Left half of the case of one pole in a two-pole 600 V DC breaker. Parts are laid into it by hand before the right half closes it. Points are up/out in mm from the rail's centre line and face.
- Pole 27 wide, 80 high; flat side, with other devices against it. Nose 45 high, 44 to 60.5 out.
- TH35 rail: fixed hook above, 10 mm sliding clip below.
- Pivot pins, 2 mm: −9.3/56.2 and 13.1/52. Latch journal, 4.8 mm: −16.3/49.3.
- Cable mouths 11 × 11, both ends, 14 out, 4.2 left of the pole's middle. Terminal screws ±29.2 up, driven from the front.
- Copper plates, 2.5 mm, centred 20.75 out.
- Arc stack 15 × 21.6 at −6.5/13.8; magnet 10 × 5 at 12.2/21.5; gas leaves below.
- Rivets, 2.4 mm: ±19.3/57, ±36.9/−0.9, 17.8/6.6.
- 6 kV impulse, IP20.
- 400,000 a year; side cores are dear.

This half has to hold a pole's parts in plain sight, keep 600 V away from rail and rivets, and do without side cores. It is injection moulded in PA6-GF30 V0, with 1.5 mm walls and 0.5° draft on most of them.

Pockets, ribs and bosses all open toward the right half, so parts go in from one side and the mould opens straight. The seam follows the pole's middle but steps 4.2 mm left round the terminals. There it cuts the cable mouths and screw holes through their centres, and each half moulds its share without a side core.

Sleeves round the rivets reach 10.5 mm past the middle. They locate the right half and put plastic between the brass and live parts. A thin lip in front of the rail reaches 11 mm past the middle, so the seam offers no straight path to the rail. Recesses 1.2 mm deep take the rivet heads and leave the side flat.

The part in FreeCAD (millimetres):

```python
"""Base, drawn on its side: x up the panel, y out from the rail's face, z to the right of the pole's middle."""

import math

import FreeCAD as App
import Part
from FreeCAD import Vector

POLE = 27
WALL = 1.5
RIB = 1.2
DRAFT = 0.5
PLAY = 0.15
SIDE = POLE / 2
FLOOR = SIDE - WALL
END, BACK, SHOULDER, FACE, NOSE = 40, -5.5, 44, 60.5, 22.5  # DIN 43880 nose, 45 high
KNEE = 26
RAIL, RAIL_SLOT, HOOK = 17.65, 1.3, 15.9  # foot for an IEC 60715 TH35 rail
RIVETS = [Vector(-19.3, 57), Vector(19.3, 57), Vector(-36.9, -0.9), Vector(36.9, -0.9), Vector(17.8, 6.6)]
RIVET_HOLE = 2.65
RIVET_HEAD = 3.8
RIVET_SINK = 1.2
RIVET_BOSS = 3.2
SLEEVE_R = 2.3
SLEEVE = 10.5
SEAL_D = 8.5
SEAL_SINK = 0.3
TERM_X, TERM_Z, ACCESS_D, RECESS = 29.2, -4.2, 6.5, 1
BAR_T = 2.5
BAR_Y = 20.75
TONGUE_W = 10.8
BAR_BACK, BAR_FRONT = BAR_Y - BAR_T / 2, BAR_Y + BAR_T / 2
TONGUE_Z = TERM_Z - TONGUE_W / 2
MOUTH_W, MOUTH_H = 11, 11  # for a pin busbar or 50 mm2, gauges A9 and B9 of IEC 60947-1
HANDLE_AT, LEVER_OFF, SWING = Vector(-9.3, 56.2), 22, 62
DRUM_R, DRUM_Z, GUARD_R, GUARD_Z = 7.3, -5.3, 8.6, (9.7, 11.7)
LEVER_ROOT = (2.6, 6.7)
PIN_D = 2
PIN_Z = -12.6
CARRIER_AT = Vector(13.1, 52)
CARRIER_Z = (-4.3, -1.3)
LATCH_AT = Vector(-16.3, 49.3)
TAIL_X = 2.5
JOURNAL_R = 2.4
HANDLE_HUB_Z, CARRIER_HUB_Z, LATCH_HUB_Z = -10.7, -9.5, -10.7
FLAG_Y = 58.6
FIXED_TIP_Y = 27
YOKE_W = 11.5
MAGNET_AT, MAGNET_D, MAGNET_T = Vector(12.2, 21.5), 10, 5
FIBRE_T = 1
FIBRE_HOLE = 3
BARRIER_Z = 7.5
BARRIER_PEGS = [Vector(6, 8.5), Vector(6.5, 15.8)]
CLIP_W = 10
CLIP_SEAT = -33.5
UP = Vector(0, 0, 1)


def turned(centre, x, y, angle):
    return centre + App.Rotation(UP, angle).multVec(Vector(x, y, 0))


LINE_TOP = FIXED_TIP_Y + 3


def rect(x0, x1, y0, y1):
    return [(x0, y0), (x1, y0), (x1, y1), (x0, y1)]


def mirrored(*points):
    return [*points, *[(-x, y) for x, y in reversed(points)]]


def corners(points):
    """Each corner, counter-clockwise, with the inward normals of the sides before and after it."""
    ring = [Vector(p[0], p[1], 0) for p in points]
    if sum(a.x * b.y - b.x * a.y for a, b in zip(ring, ring[1:] + ring[:1])) < 0:
        ring.reverse()
    normals = []
    for a, b in zip(ring, ring[1:] + ring[:1]):
        length = (b - a).Length
        normals.append(Vector((a.y - b.y) / length, (b.x - a.x) / length, 0))
    return list(zip(ring, normals[-1:] + normals[:-1], normals))


def polygon_face(points):
    return Part.Face(Part.makePolygon(points + points[:1]))


def taper(z0, z1, angle):
    return abs(z1 - z0) * math.tan(math.radians(angle))


def slab(points, z0, z1, angle=DRAFT):
    """A moulded prism: full size at z0, drafted toward z1."""
    inset = taper(z0, z1, angle)
    full, small = [], []
    for corner, n1, n2 in corners(points):
        full.append(corner + Vector(0, 0, z0))
        small.append(corner + (n1 + n2) * (inset / (1 + n1.dot(n2))) + Vector(0, 0, z1))
    faces = [polygon_face(full), polygon_face(small)]
    for i in range(len(full)):
        faces.append(polygon_face([full[i - 1], full[i], small[i], small[i - 1]]))
    return Part.makeSolid(Part.makeShell(faces))


def rounded_slab(points, r, z0, z1):
    """A slab drafted downward from z0 to z1, with corners of radius r at z0."""
    inset = taper(z0, z1, DRAFT)
    faces, top, bottom = [], [], []
    for corner, n1, n2 in corners(points):
        turn = 1 if n1.cross(n2).z > 0 else -1
        centre = corner + (n1 + n2) * (turn * r / (1 + n1.dot(n2)))
        middle = (n1 + n2) * (1 / (n1 + n2).Length)
        for arcs, z, radius in ((top, z0, r), (bottom, z1, r - turn * inset)):
            arcs.append([centre - n * (turn * radius) + Vector(0, 0, z) for n in (n1, middle, n2)])
        start = n1 * -1 if turn > 0 else n2
        cone = Part.makeCone(r - turn * inset, r, z0 - z1, centre + Vector(0, 0, z1), UP,
                             math.degrees(n1.getAngle(n2)))
        cone.rotate(centre, UP, math.degrees(math.atan2(start.y, start.x)))
        faces += [f for f in cone.Faces if isinstance(f.Surface, Part.Cone)]
    for arcs in (top, bottom):
        edges = []
        for (a, m, b), following in zip(arcs, arcs[1:] + arcs[:1]):
            edges += [Part.Arc(a, m, b).toShape(), Part.LineSegment(b, following[0]).toShape()]
        faces.append(Part.Face(Part.Wire(edges)))
    for i in range(len(top)):
        faces.append(polygon_face([top[i - 1][2], top[i][0], bottom[i][0], bottom[i - 1][2]]))
    return Part.makeSolid(Part.makeShell(faces))


def discs(r, centres, z0, z1, angle=DRAFT):
    """Round slabs: radius r at z0, drafted toward z1."""
    return [Part.makeCone(r, r - taper(z0, z1, angle), abs(z1 - z0), Vector(c.x, c.y, z0), Vector(0, 0, z1 - z0))
            for c in centres]


OUTLINE = [(-RAIL, BACK), (-RAIL, 0), (RAIL, 0), (RAIL, -RAIL_SLOT), (HOOK, -RAIL_SLOT), (HOOK, -2.3), (18, BACK),
           *mirrored((END, BACK), (END, KNEE), (39, 42.6), (38, SHOULDER), (NOSE, SHOULDER), (NOSE, 58.5), (21.7, FACE))]
ROOM = mirrored((END - WALL, WALL), (END - WALL, KNEE), (37.5, 41.8), (NOSE - WALL, 41.8), (NOSE - WALL, FACE - WALL))
SEAM = 1
BESIDE_CABLE, SEAT_BACK, SEAT_FRONT = TERM_Z - 4.7, BAR_BACK - 0.05, BAR_FRONT + 0.05
TERMINAL_RIBS = [(23, 24.3, 23.5, 42.5, SEAM), (22.7, 24.3, 6, 18, SEAM), (22.7, 34.5, 5.2, 6.35, SEAM),  # cage pocket
                 (34.1, 39, 5.2, 6.35, BESIDE_CABLE), (34.1, 35.3, 6, 8.4, BESIDE_CABLE), (34.1, 38.8, 29, 30.2, BESIDE_CABLE),
                 (34.1, 39, SEAT_FRONT, SEAT_FRONT + RIB, BESIDE_CABLE), (34.1, 39, SEAT_BACK - RIB, SEAT_BACK, BESIDE_CABLE),
                 (23, 24.3, 17, 24, TONGUE_Z - 0.1),  # plate seats
                 (25.3, 26.4, 40.85, 42.5, SEAM), (32, 33.1, 40.85, 42.5, SEAM)]  # keep the screw's head from a finger's reach
INNER_RIBS = [(-17.7, -16.5, 1, 24.65, -9), (-15.3, -14.1, 1, 24.6, -9),  # baffle slot
              (-14.5, 1.5, 1, 2.95, -9.8), (-12, -1, 24.65, 26, -9.8),  # ledges for the cheeks
              (1.1, 2.3, 1, 24.6, -BARRIER_Z), (22.7, 23.9, 1, 6, SEAM),  # chute pocket, end of the arc chamber
              (-17.7, 5, 25.72, 26.88, SEAM),  # parts the yoke from the upper runner, so that it is not live
              (-13.2, -12, 26, 31.5, -4.5), (-9.8, 3.7, 28.15, 29.3, -4.5), (-10.6, -9.4, 28.9, 30.1, -4.5),  # yoke seat
              *[(x, x + RIB, 26.3, 28.7, -YOKE_W / 2 - 0.1) for x in (-9.8, 2.5)],  # hold the yoke by its edges
              (22.7, 24.3, 17, SEAT_BACK, SEAM), (-24.3, -23, SEAT_FRONT, 24, SEAM),  # close the pockets round the plates' bends
              (19.1, 20.35, 22, 31.3, -BARRIER_Z), (19.1, 23.5, LINE_TOP + 0.1, 31.3, -BARRIER_Z),  # line plate's seat
              (LATCH_AT.x + TAIL_X, -12.6, 30.5, 35, -4.5), (3, 6, FLAG_Y - 0.05, 59.5, CARRIER_Z[1])]  # stops of latch and carrier
LAPS, LAP_Z = [(RIVETS[2].x, 27, 0.8, 2), (20.5, 21.7, 39, 54), (-21.7, -20.5, 43, 53.5)], 11


def terminal_step(end):
    """Round each terminal the seam steps aside to the screw's axis; under the nose it stays there, away from the bimetal."""
    front = [(60, 47), (22.7, 47), (22.7, 30), (21, 30)] if end > 0 else [(60, 70), (12, 70), (12, 53), (20.3, 53)]
    return [(end * x, y) for x, y in ((front[-1][0], 4.6), (60, 4.6), *front)]


def base_side():
    """The room on the base's side of the seam."""
    room = Part.makeBox(110, 100, 30, Vector(-55, -20, -30))
    lip = slab(mirrored((NOSE - WALL / 2, 43), (NOSE - WALL / 2, 57.5), (20.6, FACE - WALL / 2)), 0, SEAM, angle=3)
    return room.fuse(lip).cut([slab(terminal_step(end), SEAM, TERM_Z, angle=3) for end in (-1, 1)])


def case_body():
    """The outside of the case half."""
    body = rounded_slab(OUTLINE, 0.3, SEAM, -SIDE)
    body = body.fuse(discs(GUARD_R, [HANDLE_AT], SEAM, -GUARD_Z[1])).removeSplitter()
    body = body.cut(discs(RIVET_HEAD / 2 + 0.2, RIVETS, -SIDE, -SIDE + RIVET_SINK))
    body = body.cut(discs(RIVET_HOLE / 2, RIVETS, -SIDE, TERM_Z))
    return body.cut(discs(SEAL_D / 2 + 0.3, [LATCH_AT], -SIDE, -SIDE + SEAL_SINK))


ribs = INNER_RIBS + [(end * x0, end * x1, *rest) for end in (-1, 1) for x0, x1, *rest in TERMINAL_RIBS]
on, off = [[turned(HANDLE_AT, side * x, y, angle) for x, y in ((LEVER_ROOT[0] + 0.04, LEVER_ROOT[1]), (2.4, 7.85), (4.2, 11))]
           for side, angle in ((1, LEVER_OFF - SWING), (-1, LEVER_OFF))]
lock = HANDLE_AT + Vector(0.9, DRUM_R - 0.1, 0)

inside = slab(ROOM, SEAM, -FLOOR).cut(discs(RIVET_BOSS, RIVETS, SEAM, -FLOOR, angle=-DRAFT))
foot_rooms = [slab(rect(end * (RAIL + WALL), end * (0.05 - CLIP_SEAT), BACK + WALL, 0), SEAM, -FLOOR) for end in (-1, 1)]
lever_way = slab([HANDLE_AT, *on, HANDLE_AT + Vector(0, 12, 0), *off[::-1]], SEAM, -GUARD_Z[0])
lever_way = lever_way.cut(discs(DRUM_R, [HANDLE_AT], SEAM, -GUARD_Z[0], angle=-DRAFT))

p = case_body()
p = p.cut([inside, *foot_rooms])
p = p.cut(lever_way)  # its ends stop the lever
p = p.cut(discs(DRUM_R - WALL, [HANDLE_AT], SEAM, -GUARD_Z[1] + WALL))
p = p.cut(Part.makeCylinder(0.6, SEAM + SIDE, lock + Vector(0, 0, -SIDE)))  # groove and hole for the pins of a lock-out clip
p = p.cut(discs(DRUM_R + 0.25, [HANDLE_AT], SEAM, DRUM_Z - PLAY))
p = p.fuse([slab(rect(*sides), -FLOOR, top) for *sides, top in ribs]).removeSplitter()
for pivot, hub, r in ((HANDLE_AT, HANDLE_HUB_Z, 2.2), (CARRIER_AT, CARRIER_HUB_Z, 2.3), (LATCH_AT, LATCH_HUB_Z, 3.5)):
    p = p.fuse(discs(r, [pivot], -FLOOR, hub - PLAY))  # bosses of the pins and the latch
p = p.removeSplitter()
p = p.cut([Part.makeCylinder(PIN_D / 2 + 0.02, FLOOR - PIN_Z, at + Vector(0, 0, PIN_Z)) for at in (HANDLE_AT, CARRIER_AT)])
p = p.cut(discs(JOURNAL_R + 0.12, [LATCH_AT], LATCH_HUB_Z, -SIDE))
p = p.fuse(discs(MAGNET_D / 2 + 2.2, [MAGNET_AT], -FLOOR, -BARRIER_Z)).removeSplitter()  # magnet seat
p = p.cut(discs(MAGNET_D / 2 + 0.1, [MAGNET_AT], -BARRIER_Z, -(BARRIER_Z + MAGNET_T + 0.1)))
p = p.fuse(discs(FIBRE_HOLE / 2 + 0.07, BARRIER_PEGS, -FLOOR, -(BARRIER_Z - FIBRE_T))).removeSplitter()
for end in (-1, 1):
    recess = slab(rect(end * 24.5, end * 34.4, SHOULDER - RECESS, SHOULDER + 1), TERM_Z, TERM_Z - 6.2)
    recess = recess.makeFillet(1, [e for e in recess.Edges
                                   if abs(e.CenterOfMass.z - (TERM_Z - 6.2)) < 0.001 and e.BoundBox.XLength < 0.001])
    p = p.cut(recess)
    p = p.cut(slab(rect(end * 33, end * END, SHOULDER - RECESS, SHOULDER + 1), TERM_Z, TERM_Z - 3.5))
    p = p.cut(Part.makeCylinder(ACCESS_D / 2, 5, Vector(end * TERM_X, SHOULDER - 3.5, TERM_Z), Vector(0, 1, 0)))
    funnel = [(end * x, BAR_BACK - MOUTH_H / 2 + y) for y, x in mirrored((MOUTH_H / 2, 37), (MOUTH_H / 2, END - 1), (MOUTH_H / 2 + 1.4, END + 1))]
    p = p.cut(slab(funnel, TERM_Z, TERM_Z - (MOUTH_W / 2 + 0.1)))
p = p.cut(slab(rect(-END - 1, -38, WALL + 0.1, 5.1), SEAM, -11.5))  # exhaust vent
p = p.cut(slab([(-END - 1, -6), (-17, -6), (-17, -0.1), (-20, -0.1), (-20, -3.15), (-END - 1, -3.15)],
               0, -(CLIP_W / 2 + PLAY)))  # the clip's way
p = p.common(base_side())
p = p.fuse(discs(SLEEVE_R, RIVETS, TERM_Z, SLEEVE)).removeSplitter()  # sleeves set the cover and insulate the rivets
p = p.cut(discs(RIVET_HOLE / 2 + 0.05, RIVETS, SLEEVE, TERM_Z))
p = p.fuse([slab(rect(*lap), -FLOOR, LAP_Z) for lap in LAPS]).removeSplitter()

result = p
Part.show(result)
```
